- Job: hold the fixed bearing of a vertical ball screw over the base of a wafer robot's lift.
- Datum: screw axis and base floor; 0° is the belt's direction; mm.
- Bearing support: flange 54 across its four round corners and 44 across the flats between them, which lie along and square to the belt; underside at height 33, four M4 screws on a 44 circle at 45° to the belt.
- Below it on the screw: a lock nut 22 across, from 31 down to 23, whose radial locking screws at 26.4 need a key from outside; then a pulley 32 across, from 22 down to 3.5. Both go on from below, through the base.
- A 9 mm belt leaves the pulley at 0°. The motor's stand begins 36 from the axis.
- Three M5 screws come up through the base on a 48 circle, at 100°, 180° and 260°.
- Axial load: up to 1050 N, either way.
- 300 a year, in a closed, clean body.

Nut, pulley and belt all work underneath the bearing, so the pedestal is a short tower with a tunnel through its foot. I mill it from 6061-T6, 60 mm across.

- **Tunnel:** 38 mm wide and 24 mm high, open toward the motor. It leaves 3 mm round the pulley and 2 mm above it. The side away from the belt stays closed and carries the load.
- **Foot:** a horseshoe 11 mm thick, wide enough for the three M5 threads. 1050 N on about 1140 mm² averages 0.9 MPa, so room for threads sets its size, not strength.
- **Roof:** the 9 mm between tunnel and seat gives the support's M4 screws 9 mm of thread.
- **Seat:** a rim 2 mm high, bored to 54.04 mm, centres the support's flange by its four round corners.
- **Bore:** 30 mm, which leaves 4 mm round the lock nut.
- **Key hole:** 3 mm, radial at height 26.4, on the closed side. Without it the nut's locking screws couldn't be reached.

The part in build123d (millimetres):

```python
"""Screw pedestal."""

import math
from build123d import *

FLOOR_Z = 22
SCREW_Z = 84
LOCK_SCREW_H = 4.6
LOCK_KEY_HOLE = 3
SUPPORT_D = 54
SUPPORT_BOLTS = 44
SUPPORT_L = 29
SUPPORT_INNER_L = 31
TUNNEL_W = 38
TUNNEL_H = 24
PEDESTAL_D, PEDESTAL_BORE, PEDESTAL_BOLTS, PEDESTAL_SCREW_ANGLES = 60, 30, 48, (100, 180, 260)
METRIC = {2: (2.4, 0.4, 3.8, 1.5), 2.5: (2.9, 0.45, 4.5, 2), 3: (3.4, 0.5, 5.5, 2.5), 4: (4.5, 0.7, 7, 3), 5: (5.5, 0.8, 8.5, 4), 6: (6.6, 1, 10, 5), 8: (9, 1.25, 13, 6)}
THREAD_L = {2: 5, 2.5: 5.5, 3: 7, 4: 10, 5: 11, 6: 14}  # of a blind thread, where there is room
PILOT_PLAY = 0.04
PILOT_H = 2
CUT = Mode.SUBTRACT
CENTRE = [(0, 0)]


def polar(r, angle):
    return r * math.cos(math.radians(angle)), r * math.sin(math.radians(angle))


def ring(d, count, start=0):
    return [polar(d / 2, start + 360 * k / count) for k in range(count)]


def down(points, z):
    """Places of screws or holes that go down from the height z."""
    return [Pos(x, y, z) for x, y in points]


def up(points, z):
    return [Pos(x, y, z) * Rot(180, 0, 0) for x, y in points]


def radial(r, spots, z=0):
    return [Location(Plane((*polar(r, angle), height - z), z_dir=(*polar(1, angle), 0))) for angle, height in spots]


def disc(d, z0, z1, at=CENTRE, mode=Mode.ADD):
    with Locations(*down(at, (z0 + z1) / 2)):
        Cylinder(d / 2, z1 - z0, mode=mode)


def layer(sketch, z0, z1, mode=Mode.ADD, plane=Plane.XY):
    extrude(plane.offset(z0) * sketch, amount=z1 - z0, dir=plane.z_dir, mode=mode)


def drill(places, d, depth, above=0):
    with Locations(*[p * Pos(0, 0, (above - depth) / 2) for p in places]):
        Cylinder(d / 2, depth + above, mode=CUT)


def tap(places, m, depth=None):
    """Blind threads, drilled three pitches deeper."""
    depth = depth or THREAD_L[m]
    drill(places, m - METRIC[m][1], depth + 3 * METRIC[m][1])
    drill(places, m, depth, above=0.2)


def lobe(x0, r0, x1, r1):
    """Two circles on the x axis and the tangents between them."""
    s = (r0 - r1) / (x1 - x0)
    c = math.sqrt(1 - s * s)
    (ax, ay), (bx, by) = (x0 + r0 * s, r0 * c), (x1 + r1 * s, r1 * c)
    with BuildSketch() as face:
        with BuildLine():
            Line((ax, -ay), (bx, -by))
            ThreePointArc((bx, -by), (x1 + r1, 0), (bx, by))
            Line((bx, by), (ax, ay))
            ThreePointArc((ax, ay), (x0 - r0, 0), (ax, -ay))
        make_face()
    return face.sketch


SUPPORT_SCREWS = ring(SUPPORT_BOLTS, 4, 45)
PEDESTAL_SCREWS = [polar(PEDESTAL_BOLTS / 2, a) for a in PEDESTAL_SCREW_ANGLES]

seat = SCREW_Z - SUPPORT_L - FLOOR_Z
with BuildPart() as pedestal:
    disc(PEDESTAL_D, 0, seat + PILOT_H)
    disc(SUPPORT_D + PILOT_PLAY, seat, seat + PILOT_H, mode=CUT)
    layer(lobe(0, TUNNEL_W / 2, PEDESTAL_D, TUNNEL_W / 2), 0, TUNNEL_H, CUT)
    disc(PEDESTAL_BORE, 0, seat, mode=CUT)
    tap(down(SUPPORT_SCREWS, seat), 4, seat - TUNNEL_H)
    tap(up(PEDESTAL_SCREWS, 0), 5)
    drill(radial(PEDESTAL_D / 2, [(180, SCREW_Z - SUPPORT_INNER_L - LOCK_SCREW_H)], FLOOR_Z), LOCK_KEY_HOLE, PEDESTAL_D / 2)  # a key's way to the lock nut's screws

result = pedestal.part
```
